Each of the two wheels of a cat toy wants a soft, gripping cover that a worker can fit by hand without glue and that a cat cannot pull off. Taking the centre of the wheel's sphere as datum, the hub is a ball of 30.2 mm radius, open toward the body at 1.5 mm inboard, where it is 60.5 mm across, and ending outboard in a flat at 19.6 mm that runs in to a 40 mm ring; eight radial ribs, 1.6 mm wide, stand on that outer corner to carry the drive, at most 50 mN m. The body's 52 mm rim turns inside the inboard edge, the wheel may measure up to 70 mm, and a landing cat puts 50 N on it; 120,000 a year, for hard floors and short carpet.

Natural rubber, compression moulded, grips smooth floors and stretches far enough to hold itself on.

- **Fit:** the inside is moulded 2.2 % smaller than the hub. On the hub that adds about 0.6 mm to the tread's radius, which still keeps the wheel near 66 mm.
- **Bead:** inboard, the tyre turns in to a 54 mm bore behind the hub's mouth. A claw would have to lift it over 60.5 mm, a stretch of 12 %. The same elasticity lets it strip off the mould's core. It clears the body's rim by 1 mm.
- **Drive:** eight slots match the hub's ribs, so torque does not depend on friction.
- **Wall:** moulded 2.2 to 2.5 mm thick over the ball, and thicker at the outer corner, except over the slots, which leave 1.5 mm.
- **Tread:** 15 slanted ribs and 15 rows of four studs stand up to 0.55 mm proud. Both wheels may slant the same way, so one mould serves both.

The part in CadQuery (millimetres):

```python
"""Tyre, drawn as moulded; stretching it onto the hub adds about 0.6 to the tread's radius"""

import math
import cadquery as cq

DRAFT = 1.0
WHEEL_R = 32
TYRE_WALL, TYRE_STRETCH = 1.8, 0.022  # its inside is moulded this much under its seat
TYRE_INNER, TYRE_OUTER, TYRE_BORE_R = -4.5, 24.7, 27
SHOULDER_Z, SHOULDER_LAND = 2, 0.4
TREADS, TREAD_RIB_R = 15, 0.75
TREAD_RIB = [(-7.5, -0.5, 31.6), (-28, 20, 31.75), (-51, 40, 31.6)]  # longitude, latitude, radius of its centre line
STUDS = [(0, 3.5, 1.5), (-11.5, 14.5, 1.4), (-23.5, 26, 1.2), (-35.5, 37, 1.0)]  # longitude, latitude, ball radius
STUD_HEIGHT = 0.55
HUB_R = WHEEL_R - TYRE_WALL
HUB_MOUTH = -1.5
WEB_Z, WEB_T = 18, 1.6
KEYS, KEY_T = 8, 1.6
KEY_OUTLINE = [(19.3, 19), (19.3, 23.2), (20.2, 22.8), (24.8, 17.8), (24.8, 16)]
DOME_R = 20


def tan(angle):
    return math.tan(math.radians(angle))


def leg(hypotenuse, other):
    return math.sqrt(hypotenuse**2 - other**2)


def on_ball(longitude, latitude, r):
    a, b = math.radians(longitude), math.radians(latitude)
    return cq.Vector(r * math.cos(b) * math.cos(a), r * math.cos(b) * math.sin(a), r * math.sin(b))


def around(body, count, start_angle=0):
    """Copies of a body, evenly turned about the axle"""
    shape = body.val()
    return cq.Workplane("XY").polarArray(0, start_angle, 360, count).eachpoint(lambda loc: shape.moved(loc))


def hub_keys():
    """The ribs on the hub that drive the tyre"""
    foot, top = KEY_T / 2, KEY_T / 2 - 10 * tan(DRAFT)
    drafted = (
        cq.Workplane("YZ", origin=(0, 0, KEY_OUTLINE[-1][1]))
        .polyline([(-foot, 0), (foot, 0), (top, 10), (-top, 10)])
        .close()
        .extrude(HUB_R)
    )
    key = cq.Workplane("XZ").polyline(KEY_OUTLINE).close().extrude(KEY_T, both=True).intersect(drafted)
    return around(key, KEYS, 180 / KEYS)


def hub_seat():
    """Three corners of the face on which the tyre sits: mouth, start of the sphere, web."""
    start = (leg(HUB_R, 1), 1)
    return (start[0] + (1 - HUB_MOUTH) * tan(2), HUB_MOUTH), start, (leg(HUB_R, WEB_Z + WEB_T), WEB_Z + WEB_T)


mouth, start, web, ring = [(r * (1 - TYRE_STRETCH), z) for r, z in (*hub_seat(), (DOME_R, WEB_Z + WEB_T))]
lip, shoulder = (leg(WHEEL_R, TYRE_OUTER), TYRE_OUTER), (leg(WHEEL_R, SHOULDER_Z), SHOULDER_Z)

path = cq.Edge.makeThreePointArc(*[on_ball(*spot) for spot in TREAD_RIB])
rib_start, rib_dir = path.startPoint(), path.tangentAt(0)
rib = (
    cq.Workplane(cq.Plane(origin=rib_start, xDir=rib_dir.cross(rib_start).cross(rib_dir) * -1, normal=rib_dir))
    .circle(TREAD_RIB_R)
    .sweep(path)
)

tyre = (
    cq.Workplane("XZ")
    .moveTo(*lip)
    .radiusArc(shoulder, WHEEL_R)
    .tangentArcPoint((TYRE_BORE_R + SHOULDER_LAND, TYRE_INNER), relative=False)
    .lineTo(TYRE_BORE_R, TYRE_INNER)
    .lineTo(TYRE_BORE_R, HUB_MOUTH)
    .lineTo(*mouth)
    .lineTo(*start)
    .radiusArc(web, -HUB_R)
    .lineTo(*ring)
    .lineTo(ring[0], TYRE_OUTER)
    .close()
    .revolve(360, (0, 0, 0), (0, 1, 0))
    .union(around(rib, TREADS))
)
for longitude, latitude, r in STUDS:
    spot = on_ball(longitude, latitude, WHEEL_R + STUD_HEIGHT - r)
    stud = cq.Workplane(cq.Plane(origin=spot, xDir=spot * -1, normal=spot.cross(cq.Vector(0, 0, 1)))).sphere(r)
    tyre = tyre.union(around(stud, TREADS))

result = tyre.cut(hub_keys())
```
